A cabinet machine of up to 1500 kg is lifted by a truck with tines 125 mm wide and 45 mm thick; this part guides one tine in from either side, and lets two tines from the front cross it. Measured from the machine's middle at floor level, it runs side to side, centred 485 mm out, and meets at 145 mm height the undersides of two mild-steel side beams, centred 1062 mm either way, of a lid plate between them, and of a 3 mm steel bay floor beyond each beam, out to 1290 mm; front pockets, 200 mm wide inside and open from 59 to 110 mm height, butt on its outer face 595 mm out, centred 460 mm either way. At a crossing a tine may push up on each wall with 3.7 kN; stay 40 mm off the floor and within 1290 mm of the middle, for 120 pieces a year.

The tine needs a closed way so that the machine cannot tip off it. The lid plate, the beams and the bay floors give the top, so I need only a U, folded from 4 mm S235 that welds to the frame. It is 220 mm wide outside, which puts its wall on the pockets' ends, and 212 inside, ample for a 125 mm tine. Its floor lies 46 mm above the ground.

The front tines cross through openings in both walls, 200 x 51 mm, level with the pockets. Above each opening a strip 35 mm high is left. With 3.7 kN on it and its ends held, it sees 3700 x 200 / 8 / (4 x 35² / 6) = 113 MPa, about half of the 235 at which S235 yields. The openings are cut after the folds, by plasma along a template: their lower edge lies only 5 mm above the bend, within the mouth of the die (about 32 mm wide for 4 mm sheet), and would be pulled out of shape if it were cut before. The channel is 2500 mm long at the top, and both ends rake in by 15 mm toward the floor.

CAD program (CadQuery, mm):

```python
"""Fork channel."""

import cadquery as cq

BODY = 850
Z_BASE = 145
WALL = 4
Z_FOOT = 110
FORK_X, FORK_W, FORK_Y, FORK_Z, FORK_RAKE = 485, 220, 1250, 46, 15
POCKET_Y = 460
POCKET_W = 208
POCKET_Z = 55

HEIGHT = Z_BASE - FORK_Z
FLOOR_Y = FORK_Y - FORK_RAKE
BEND = 2 * WALL  # outer radius of the folds

# folded U, as long as its floor
inside = (
    cq.Workplane("XY", origin=(FORK_X, 0, FORK_Z + WALL))
    .box(FORK_W - 2 * WALL, 2 * FLOOR_Y, HEIGHT, centered=(True, True, False))
    .edges("|Y and <Z")
    .fillet(BEND - WALL)
)
channel = (
    cq.Workplane("XY", origin=(FORK_X, 0, FORK_Z))
    .box(FORK_W, 2 * FLOOR_Y, HEIGHT, centered=(True, True, False))
    .edges("|Y and <Z")
    .fillet(BEND)
    .cut(inside)
)

# side walls above the folds; both ends rake in at the bottom
z_wall = FORK_Z + BEND
y_wall = FLOOR_Y + FORK_RAKE * BEND / HEIGHT
for x in (FORK_X - FORK_W / 2, FORK_X + FORK_W / 2 - WALL):
    wall = (
        cq.Workplane("YZ", origin=(x, 0, 0))
        .polyline([(-y_wall, z_wall), (y_wall, z_wall), (FORK_Y, Z_BASE), (-FORK_Y, Z_BASE)])
        .close()
        .extrude(WALL)
    )
    channel = channel.union(wall)

# fork pocket openings through both walls
pockets = (
    cq.Workplane("XY", origin=(BODY / 2, 0, POCKET_Z + WALL))
    .pushPoints([(0, POCKET_Y), (0, -POCKET_Y)])
    .rect(BODY, POCKET_W - 2 * WALL)
    .extrude(Z_FOOT - POCKET_Z - WALL)
)

result = channel.cut(pockets)
```
